- Joins the carbon springs of a prosthetic foot to the leg.
- Datum: centre of the dome's base, z up the leg, x to the heel.
- Above: a standard four-screw receiver. It needs a dome of 25 mm radius, 8 mm high, and on it a pyramid 12 mm high, 18 mm over its flats at the top, with flats undercut 15°.
- Below: two springs and a shim, 14.5 mm thick together and 43 mm wide, are fitted from below and run out to the rear. Their top face passes through (1.2, -1.9) and falls 12° towards the heel.
- The springs have an 11.2 mm hole 10.5 mm behind that point and an open-ended 11.4 mm notch centred 10.5 mm ahead of it. From 11.5 mm behind the point their sides draw in, on 40 mm radii, to two round tips of 3.5 mm radius, which end 15.8 mm ahead of it. They may carry shear only on smooth metal.
- A loose plate, 3.42 mm thick and 42 mm wide, lies under them. Two M8 × 14 screws come up through it, 21 mm apart. The plate's front is a half circle, centred 2.8 mm behind their middle.
- Moment: 154 N m at 900 N; the foot is tested to 4,130 N.
- Sweat, against carbon. 1,500 a year.

At its narrowest, the pyramid's neck is 13.4 mm across. If the dome helped with nothing, 154 N m would give 384 MPa there. Annealed Ti-6Al-4V yields at 830 MPa and doesn't corrode against carbon. At 4,130 N the same sum gives up to 1,760 MPa, so there the neck needs the dome. The dome bears towards its sphere's centre, 14 mm below its base. A set screw halfway up its flat presses 29 mm from that centre but only 4.8 mm from the neck's middle, so the neck bends under 117 of the 707 N m: about 290 MPa, and 35 more from the screw's upward pull. This holds only with the dome seated and all four set screws tight. Each flat has a 3 mm root radius, which may yield locally at 4,130 N.

The dome and post are turned, and the flats, pocket and cheeks are milled. The pocket opens below and to the rear, so the springs slide in and a cutter reaches its floor.

Both M8 threads lie in 11 mm spigots, 13.7 mm tall. The rear one fills the springs' hole and takes the shear. The front one runs into the nose. Both stop 0.8 mm above the loose plate, so the screws squeeze the springs. The screws engage 9.8 mm, and the blind holes end more than 4 mm under the dome's skin. At 4,130 N the rear screw pulls with 26 kN, which gives 580 MPa in the 1.5 mm of spigot wall round its thread.

The body is 47.5 mm wide, and its skirt reaches 1 mm below the plate to cover the springs' ends.

The model, in CadQuery:

```python
"""Pyramid adapter."""

from math import asin, cos, degrees, hypot, radians, sin, sqrt, tan
import cadquery as cq

INNER_T = 4
OUTER_TOP_T = 10               # in the adapter, where the whole ankle moment passes the rear spigot's hole
SHIM_T = 0.5
TOP_W = 43
LEAD_IN = 0.4
BOLT_AT = (-3.5, 117.7)                 # midway between the heads, on their bearing plane
SEAT_SLOPE = 15
BOLT_GAP = 21
BOLT_D = 8
SPIGOT_D, SPIGOT_H = 11, 13.7           # round each thread, through both leaves; they stop 0.8 short of the pressure plate
PRONG_R = 3.5                           # the front spigot runs into the adapter's nose, and the leaves' ends fork round it
PLATE_T = 3.42
PLATE_NOSE_X = 2.8                      # centre of its round nose, behind the bolts' middle
TOP_END_X, TOP_END_R = 11.5, 40         # from here the leaves' ends narrow on this radius, and keep their pocket under the dome
POCKET_PLAY, POCKET_ROOT_R = 0.2, 0.4
TAP_DEPTH, TAP_DRILL_D, DRILL_DEPTH = 13, 6.8, 15       # from the spigots' faces; the bolts enter 9.8
DRILL_POINT = 118                       # the core holes end in this cone
ADAPTER_Z, ADAPTER_LEAN = 137, 3        # it stands upright in a shoe with a 10 mm heel
BODY_W, TOP_EDGE_R = 47.5, 1
BODY_H, BODY_BACK = 28, 30              # the room that the cheeks take
SKIRT_LAP = 1                           # how far the skirt reaches below the pressure plate
CHEEK = [(19.8, 3), (27.8, -14.5), (24, -24.3), (0, -23.3)]      # the back, from above the top face round to below the skirt
CHEEK_TIP_R, CHEEK_R, CHEEK_EDGE_R = 4, 8, 1.5
BEVEL_D, BEVEL_SLOPE = 58.5, 27         # a turned cone takes the two rear corners off the top
DOME_R, DOME_SUNK, DOME_H = 25, 14, 8
PYRAMID_H, PYRAMID_FLATS, PYRAMID_SLOPE = 12, 18, 15             # the flats, carried on to the top face
POST_D, POST_SLOPE, POST_R = 20.6, 8, 2                          # the turned post that leaves the corner lands
FLAT_ROOT_R = 3


def way(angle):
    return cq.Vector(cos(radians(angle)), sin(radians(angle)))


def plane_at(point, heading):
    """A plane that lies on a face, with its x along it."""
    c, s = cos(radians(heading)), sin(radians(heading))
    return cq.Plane(origin=(point.x, 0, point.y), xDir=(c, 0, s), normal=(-s, 0, c))


STACK = PLATE_T + INNER_T + SHIM_T + OUTER_TOP_T
ADAPTER = plane_at(cq.Vector(0, ADAPTER_Z), -ADAPTER_LEAN)
BOLTS = [(-BOLT_GAP / 2, 0), (BOLT_GAP / 2, 0)]


def in_seat(height):
    """The plane at a height over the bolts' seat, in the adapter's own frame."""
    point = cq.Vector(*BOLT_AT) + way(90 - SEAT_SLOPE) * height
    local = ADAPTER.toLocalCoords(cq.Vector(point.x, 0, point.y))
    return plane_at(cq.Vector(local.x, local.z), ADAPTER_LEAN - SEAT_SLOPE)


def fork_view(grown, back):
    """A C-spring's top end, forked round the front spigot, and grown all round."""
    half, notch, tip, radius = TOP_W / 2 + grown, SPIGOT_D / 2 + POCKET_PLAY - grown, PRONG_R + grown, TOP_END_R + grown
    centre = cq.Vector(TOP_END_X, half - radius)
    turn = degrees(asin((notch + tip - centre.y) / (radius - tip)))
    prong = centre + way(180 - turn) * (radius - tip)
    return (
        cq.Workplane("XY")
        .moveTo(back, 0)
        .lineTo(back, half)
        .lineTo(TOP_END_X, half)
        .threePointArc(centre + way(135 - turn / 2) * radius, prong + way(180 - turn) * tip)
        .threePointArc(prong + way(225 - turn / 2) * tip, (prong.x, notch))
        .lineTo(-BOLT_GAP / 2, notch)
        .threePointArc(cq.Vector(*BOLTS[0]) + way(45) * notch, (notch - BOLT_GAP / 2, 0))
        .mirrorX()
    )


POCKET_R = TOP_W / 2 + POCKET_PLAY
POCKET_H = STACK + SKIRT_LAP
SKIRT, SPIGOT_FACE = in_seat(STACK - POCKET_H), in_seat(STACK - SPIGOT_H)
DRILL_TIP = TAP_DRILL_D / 2 / tan(radians(DRILL_POINT / 2))
DOME_BASE = sqrt(DOME_R ** 2 - DOME_SUNK ** 2)
DOME_MID = sqrt(DOME_R ** 2 - (DOME_SUNK + DOME_H / 2) ** 2)
DOME_TOP = sqrt(DOME_R ** 2 - (DOME_SUNK + DOME_H) ** 2)
PYRAMID_TOP = DOME_H + PYRAMID_H
POST_ROOT = POST_D / 2 - PYRAMID_H * tan(radians(POST_SLOPE))
FLAT_ROOT = PYRAMID_FLATS / 2 - PYRAMID_H * tan(radians(PYRAMID_SLOPE))


def is_mouth(edge):
    """Whether an edge leads the leaves in: between the skirt and the pocket's wall, or round the rear spigot's face."""
    x, y, z = SKIRT.toLocalCoords(edge.positionAt(0.5)).toTuple()
    off_wall = abs(z) + abs(hypot(min(x - PLATE_NOSE_X, 0), y) - POCKET_R)
    off_spigot = abs(z - POCKET_H + SPIGOT_H) + abs(hypot(x - BOLTS[1][0], y - BOLTS[1][1]) - SPIGOT_D / 2)
    return min(off_wall, off_spigot) < 0.001


cheeks = (
    cq.Workplane("XZ")
    .polyline([(-BODY_W, CHEEK[-1][1]), *reversed(CHEEK), (-BODY_W, CHEEK[0][1])])
    .close()
    .extrude(BODY_W / 2, both=True)
    .edges(cq.selectors.NearestToPointSelector((CHEEK[1][0], 0, CHEEK[1][1])))
    .fillet(CHEEK_TIP_R)
    .edges(cq.selectors.NearestToPointSelector((CHEEK[2][0], 0, CHEEK[2][1])))
    .fillet(CHEEK_R)
    .edges()
    .filter(lambda e: abs(e.Center().y) > BODY_W / 4 and e.Center().x > 0)
    .fillet(CHEEK_EDGE_R)
)
room = (
    fork_view(POCKET_PLAY, BODY_W)
    .pushPoints(BOLTS[1:])
    .circle(SPIGOT_D / 2)
    .extrude(SPIGOT_H)
    .faces(">Z")
    .edges()
    .fillet(POCKET_ROOT_R)
)

# body: a round nose, flat cheeks and a sloping skirt
bevel = cq.Solid.makeCone(
    BEVEL_D / 2 + BODY_H * tan(radians(BEVEL_SLOPE)), BEVEL_D / 2, BODY_H, pnt=cq.Vector(0, 0, -BODY_H)
)
below_skirt = cq.Workplane(SKIRT).rect(4 * BODY_W, 4 * BODY_W).extrude(-BODY_H)
adapter = (
    cq.Workplane("XY")
    .moveTo(0, BODY_W / 2)
    .threePointArc((-BODY_W / 2, 0), (0, -BODY_W / 2))
    .lineTo(BODY_BACK, -BODY_W / 2)
    .lineTo(BODY_BACK, BODY_W / 2)
    .close()
    .extrude(-BODY_H)
    .faces(">Z")
    .edges("not >X")
    .fillet(TOP_EDGE_R)
    .intersect(cheeks)
    .intersect(cq.Workplane(obj=bevel))
    .cut(below_skirt)
)

# dome and post
post = (
    cq.Workplane("XZ")
    .moveTo(0, 0)
    .lineTo(DOME_BASE, 0)
    .threePointArc((DOME_MID, DOME_H / 2), (DOME_TOP, DOME_H))
    .lineTo(POST_ROOT, DOME_H)
    .lineTo(POST_D / 2, PYRAMID_TOP)
    .lineTo(0, PYRAMID_TOP)
    .close()
    .revolve(360, (0, 0, 0), (0, 1, 0))
    .edges(cq.selectors.RadiusNthSelector(0))
    .fillet(POST_R)
    .faces(">Z")
    .edges()
    .fillet(POST_R)
)
adapter = adapter.union(post)

# four undercut flats for the receiver's set screws
flat = (
    cq.Workplane("XZ")
    .polyline([(PYRAMID_FLATS / 2, PYRAMID_TOP), (FLAT_ROOT, DOME_H), (DOME_R, DOME_H), (DOME_R, PYRAMID_TOP)])
    .close()
    .extrude(POST_D, both=True)
    .edges("<X")
    .fillet(FLAT_ROOT_R)
)
for angle in range(0, 360, 90):
    adapter = adapter.cut(flat.rotate((0, 0, 0), (0, 0, 1), angle))

# pocket for the pressure plate and the leaves' ends, open to the rear, with the two spigots standing in it
pocket = (
    cq.Workplane(SPIGOT_FACE)
    .moveTo(PLATE_NOSE_X, POCKET_R)
    .threePointArc((PLATE_NOSE_X - POCKET_R, 0), (PLATE_NOSE_X, -POCKET_R))
    .lineTo(BODY_W, -POCKET_R)
    .lineTo(BODY_W, POCKET_R)
    .close()
    .extrude(-BODY_H)
)
adapter = (
    adapter.cut(pocket)
    .cut(cq.Workplane(obj=room.val().moved(cq.Location(SPIGOT_FACE))))
    .edges()
    .filter(is_mouth)
    .chamfer(LEAD_IN)
)

# two blind M8 threads, which end 4 mm and more under the dome's skin
thread = (
    cq.Workplane("XZ")
    .polyline([
        (0, 0),
        (BOLT_D / 2 + LEAD_IN, 0),
        (BOLT_D / 2, LEAD_IN),
        (BOLT_D / 2, TAP_DEPTH),
        (TAP_DRILL_D / 2, TAP_DEPTH),
        (TAP_DRILL_D / 2, DRILL_DEPTH),
        (0, DRILL_DEPTH + DRILL_TIP),
    ])
    .close()
    .revolve(360, (0, 0, 0), (0, 1, 0))
)
for x, y in BOLTS:
    place = cq.Location(SPIGOT_FACE) * cq.Location((x, y, 0))
    adapter = adapter.cut(cq.Workplane(obj=thread.val().moved(place)))

result = adapter
```
